Power enters this servo motor through a round receptacle that points up. We need the block that carries it above the housing and shelters the plugs beneath. Zero is the housing's flat top, at the block's centre.

- Housing: four M3 threads at (±16, ±16); a 1.5 mm gasket, to be squeezed by a fifth. Plugs and an earth screw rise to 7.2 mm, within 17.4 mm of the centre near the housing.
- Receptacle: flange 40 square, holes on the same 32 mm square, its own 1.5 mm gasket, also to be squeezed by a fifth. Its body is 26 mm across and reaches 11 mm below the flange. Six leads hang from it, each with 60 mm of slack to be folded inside.

The receptacle's shell has no earth wire and must be earthed through this part to the housing. The block may stand 45 mm high. IP65, coolant spray. 12,000 a year.

Folded leads set the height. With a 30 mm block the receptacle's tails start 21.4 mm above the housing and the plugs end at 7.2, which leaves 14 mm for the slack.

The block is die cast in A380, 43 mm square with 3 mm walls at the mouth. Its hollow is a cross, so a solid column remains in each corner. One long M3 screw through each column clamps receptacle, block and both gaskets to the housing. The hollow has 2 degrees of draft and the outside 1, so both leave the die. The opening on top is at least 27 mm across, for the 26 mm body.

Earth and squeeze are settled together. Four feet below and four pads on top, each 1.2 mm high, touch metal and stop the 1.5 mm gaskets at four fifths of their thickness. They stay bare while the rest is painted. The shell is bare under its flange, but the housing is painted and must be masked where the feet stand; then the current passes from shell to housing.

CAD program (build123d, mm):

```python
"""Power block. z = 0 is its underside, which stands 1.2 above the housing's top on the feet."""

from math import radians, tan
from build123d import *

DRAFT_CORE = 2
CLEAR = {2: 2.2, 3: 3.4, 4: 4.5, 5: 5.5}
BLOCK = 43
BLOCK_H = 30
BLOCK_WALL = 3
BLOCK_R = 3
GASKET_T = 1.5
SQUEEZE = 0.8
BLOCK_FOOT_D, BLOCK_FOOT_AT = 3, 27.5  # bare feet, which limit the gasket's squeeze and earth the block
PLUG_PITCH = 32
INSERT_D = 26
SEAT_T = 1.5
PAD_D = 5.2
PLUG_SEAT = SEAT_T * SQUEEZE


def pinwheel(x, y):
    return [(x, y), (-y, x), (-x, -y), (y, -x)]


PLUG_HOLES = pinwheel(PLUG_PITCH / 2, PLUG_PITCH / 2)
UP = (Align.CENTER, Align.CENTER, Align.MIN)
DOWN = (Align.CENTER, Align.CENTER, Align.MAX)


def block_room(across, arm, depth):
    """The cross-shaped hollow of a connector block, which leaves a boss for each screw; it narrows from z = 0 to depth."""
    with BuildPart() as hollow:
        for z in (0, depth):
            draft = 2 * z * tan(radians(DRAFT_CORE))
            with BuildSketch(Plane.XY.offset(z)) as section:
                Rectangle(across - draft, arm - draft)
                Rectangle(arm - draft, across - draft)
                fillet(section.vertices(), 0.45 * (across - arm) / 2)
        loft(ruled=True)
        fillet(hollow.edges().group_by(Axis.Z)[-1], 1)
    return hollow.part


def screw_pad():
    with BuildPart() as pad:
        Cone(PAD_D / 2, PAD_D / 2 - 0.1, PLUG_SEAT, align=UP)
    return pad.part


def block_casting():
    with BuildPart() as block:
        with BuildSketch():
            RectangleRounded(BLOCK, BLOCK, BLOCK_R)
        extrude(amount=BLOCK_H, taper=1)
        fillet(block.edges().group_by(Axis.Z)[-1], 1)
        add(block_room(BLOCK - 2 * BLOCK_WALL, PLUG_PITCH - 6, BLOCK_H - BLOCK_WALL), mode=Mode.SUBTRACT)
        with Locations((0, 0, BLOCK_H)):
            Cone(INSERT_D / 2 + 0.8, INSERT_D / 2 + 0.5, BLOCK_WALL, align=DOWN, mode=Mode.SUBTRACT)
            with Locations(*PLUG_HOLES):
                add(screw_pad())
        with PolarLocations(BLOCK_FOOT_AT, 4, 45):
            Cone(BLOCK_FOOT_D / 2 - 0.1, BLOCK_FOOT_D / 2, GASKET_T * SQUEEZE, align=DOWN)
    return block.part


with BuildPart() as block:
    add(block_casting())
    with Locations(*PLUG_HOLES):
        Hole(CLEAR[3] / 2)

result = block.part
```
